Some removable covers on a field robot, of 2 mm aluminium sheet, have a long edge with no screws between its two ends, up to 654 mm apart, and that edge must still press a foam seal. The foam is 20 mm wide and 5 mm thick, is held at 3 mm by spacers at the end screws, and pushes back with 20 kPa at a third's squeeze; at mid-edge at least a fifth of its thickness must stay squeezed. A stiffener can go on the cover's inner face, beside the 40 mm deep frame bar under the seal and between side bars 614 mm apart, without showing outside; 40 are needed a year.

Alone, the sheet would simply lift off the foam: a strip 60 mm wide has a second moment of 40 mm⁴. A 30 x 30 x 3 angle in 6063 has about 14,600, and it can be sawn from stock.

Over 654 mm, 1 N per millimetre would bend this angle by 2.3 mm. The foam gives way as the edge rises, and the two settle at about 0.8 mm of bow. That leaves 1.2 of 5 mm squeezed, or 24%, without counting the sheet's own help.

It is 600 mm long, so it enters between the side bars with 7 mm at each end. One leg lies flat on the cover and gives 18,000 mm² for adhesive, so no screw heads show outside. The other leg stands 30 mm into the body, less than the frame bar beside it. There are no holes, so it fits either way round.

CAD program (OpenSCAD, mm):

```openscad
// Panel rib.

$fn = 96;

angle_w = 30;  // width of the angle's legs
angle_t = 3;   // their thickness
rib_l = 600;
eps = 0.01;

// Along z, with its heel on the axis and its legs along x and y.
module angle_bar(length) {
    linear_extrude(length, center = true)
        difference() {
            square(angle_w);
            translate([angle_t, angle_t])
                square(angle_w - angle_t + eps);
        }
}

angle_bar(rib_l);
```
